We need the upper half of a split clamp for a 30 mm hardened guide shaft. The lower half exists. Seen along the shaft, with its axis as datum, the lower half is 60 mm wide and 20 mm thick. Its flat top lies 0.5 mm below the axis and has two M6 threads, 22 mm to either side and 17 mm deep.

The cap must stop the shaft from turning or creeping, and hold it down against a 400 N upward shock when the carriage above runs into its buffers. Fitters place it from above after the shaft is in, working with hex keys. Make 48 a year. Nothing stands close above it; the surroundings are humid.

Holding 400 N is easy for two M6 screws; the real task is to grip the shaft. The cap's underside therefore starts 0.5 mm above the axis. Together with the lower half that leaves a 1 mm gap, so all the screw force goes into the shaft.

It is a 60 x 25 mm block, 20 mm thick to match its partner, milled in 6061 with half of a 30 mm bore. Above the shaft 10.5 mm of metal remains, enough to keep the cap from bending open. The 6.6 mm screw holes leave 3.7 mm to the bore and 4.7 mm to the outside.

M6 x 40 screws pass through 25 mm of cap and the gap, and engage 14 mm of thread. Their heads stand on the flat top, in reach of a key.

CAD program (OpenSCAD, mm):

```openscad
// Shaft cap.

$fn = 96;

SHAFT_D = 30;
SUPPORT_T = 20;
CAP_W = 60;
CAP_H = 25;
CAP_GAP = 1;
CAP_SCREWS = 44;
CAP_BORE_D = 6.6;
CAP_R = 2;
eps = 0.01;

module cap_face() {
    difference() {
        translate([-CAP_W / 2 + CAP_R, CAP_GAP / 2 + CAP_R])
            offset(r = CAP_R)
                square([CAP_W - 2 * CAP_R, CAP_H - 2 * CAP_R]);
        circle(d = SHAFT_D);
    }
}

module cap_bores() {
    for (s = [-1, 1])
        translate([s * CAP_SCREWS / 2, CAP_GAP / 2 + CAP_H + eps, SUPPORT_T / 2])
            rotate([90, 0, 0])
                cylinder(d = CAP_BORE_D, h = CAP_H + 2 * eps);
}

difference() {
    linear_extrude(height = SUPPORT_T)
        cap_face();
    cap_bores();
}
```
